Along each side of a robot's lower frame runs a bar that joins the drive wheel to the structure above. All places are measured from its front end. Four 40 mm square posts with M8 threaded ends stand on it at 70, 180, 440 and 710 mm. Slotted 40 mm cross bars lie against its ends, 730 mm apart, and another meets its inner side at 390 mm. From below it takes M8 screws for a wheel seat at 142 and 218 mm, keyed by a 9.8 mm tongue, for a floor sheet at 25, 290 and 570 mm, and for a castor plate at 690 mm. The wheel pushes up with 360 N at 180 mm, 69 mm outboard of the bar's axis. Disinfectant mist reaches it. Twenty a year.

So many screws along one underside call for a slot and not for a row of tapped holes. I saw the bar from 40 x 40 profile with 10 mm slots: the seat's tongue fits the slot, and slot nuts take every screw from below.

The posts are held by screws whose heads sit in the upper slot. Four 9 mm holes, at the posts' own positions, let a key through from underneath before the seat covers one of them. Both ends are tapped M8, 22 mm deep, for the front and rear cross bars; at the rear the key hole at 710 mm cuts into the thread and leaves 15.5 mm of it whole, nearly two diameters. The one at 390 mm gets a bracket.

A post stands exactly over the wheel seat, so the bar is hardly bent. What remains is 360 × 0.069 = 25 N m of twist at that post. Its screw, at about 5 kN over the 17 mm from its axis to where the bar's edge rounds off, keeps the joint from tipping up to 85 N m.

The part in CadQuery (millimetres):

```python
"""Lower rail."""

import cadquery as cq

PROFILE, PROFILE_WALL, PROFILE_R = 40, 1.8, 3
SLOT, SLOT_LEAD, LIP, LIP_END, CHAMBER, CORE, CORE_BORE, WEB_STEP = 10, 0.8, 4, 8, 20, 13, 6.8, 1.3
HALF = PROFILE / 2
M8 = 8
END_THREAD = 22
KEY_HOLE = 9
FRONT_Y = -400
RAIL_LENGTH = 730
INNER_LENGTH = 420
REAR_Y, MID_Y = FRONT_Y + RAIL_LENGTH, FRONT_Y + INNER_LENGTH + HALF
POST_YS = (-330, -220, MID_Y, REAR_Y - HALF)

SLOT_SIDE = [(SLOT / 2 + SLOT_LEAD, HALF), (SLOT / 2, HALF - SLOT_LEAD), (SLOT / 2, HALF - LIP), (LIP_END, HALF - LIP), (LIP_END, HALF - PROFILE_WALL),
             (CHAMBER / 2, HALF - PROFILE_WALL), (CHAMBER / 2, CHAMBER / 2 + WEB_STEP), (CORE / 2 - WEB_STEP, CORE / 2)]
VOID_IN, VOID_OUT = CHAMBER / 2 + PROFILE_WALL, HALF - PROFILE_WALL

keys = [y - FRONT_Y for y in POST_YS]

slot = (
    cq.Workplane("YZ")
    .polyline([(-u, v) for u, v in SLOT_SIDE] + SLOT_SIDE[::-1])
    .close()
    .extrude(RAIL_LENGTH)
)
voids = (
    cq.Workplane("YZ")
    .rarray(VOID_IN + VOID_OUT, VOID_IN + VOID_OUT, 2, 2)
    .rect(VOID_OUT - VOID_IN, VOID_OUT - VOID_IN)
    .extrude(RAIL_LENGTH)
    .edges("|X and (<Y or >Y) and (<Z or >Z)")
    .fillet(PROFILE_R - PROFILE_WALL)
)

bar = cq.Workplane("YZ").rect(PROFILE, PROFILE).extrude(RAIL_LENGTH).edges("|X").fillet(PROFILE_R)
for i in range(4):
    bar = bar.cut(slot.rotate((0, 0, 0), (1, 0, 0), 90 * i))
bar = bar.cut(voids)
bar = bar.cut(cq.Workplane("YZ").circle(CORE_BORE / 2).extrude(RAIL_LENGTH))

# M8 thread in each end of the core
for mouth, depth in [(0, END_THREAD), (RAIL_LENGTH, -END_THREAD)]:
    bar = bar.cut(cq.Workplane("YZ", origin=(mouth, 0, 0)).circle(M8 / 2).extrude(depth))

# key holes
bar = bar.cut(
    cq.Workplane("XY")
    .pushPoints([(x, 0) for x in keys])
    .circle(KEY_HOLE / 2)
    .extrude(PROFILE, both=True)
)

result = bar
```
